A toothed belt on a linear axis drifts sideways as it runs, and this part keeps it on its pulley; there is one on each side of two pulleys, so 1,200 a year. Measured from the pulley's axis, the belt's tooth land is at a radius of 27.7 mm and its back at 29.7 mm; the part seats on the pulley's side face round a 42 mm spigot, whose rim is rolled out to 43.6 mm to hold it and leaves 1 mm for its thickness. It turns inside a housing bored to a radius of 31 mm, and the belt's polyurethane edge rubs on it lightly.

A flat ring is enough, because the belt only leans on it. It is laser-cut from 1 mm stainless 304 sheet, which fills the space under the rolled rim, resists the rubbing and needs no coating that could wear off onto the belt.

The outside diameter is 59 mm. That stands 1.8 mm above the tooth land, so it catches nearly the whole of the belt's back, and still turns 1.5 mm clear of the housing.

The 42.2 mm bore drops over the spigot with 0.1 mm to spare all round, and the rolled rim overlaps it by 0.7 mm. After cutting, the rings are tumbled, since a sharp laser edge would shave the belt.

The model, in CadQuery:

```python
"""Pulley flange."""

import cadquery as cq

FLANGE_D, FLANGE_T, FLANGE_BORE = 59, 1, 42.2
outside = FLANGE_D
bore = FLANGE_BORE
thick = FLANGE_T

ring = (
    cq.Workplane("XY")
    .circle(outside / 2)
    .circle(bore / 2)
    .extrude(thick)
)

result = ring
```
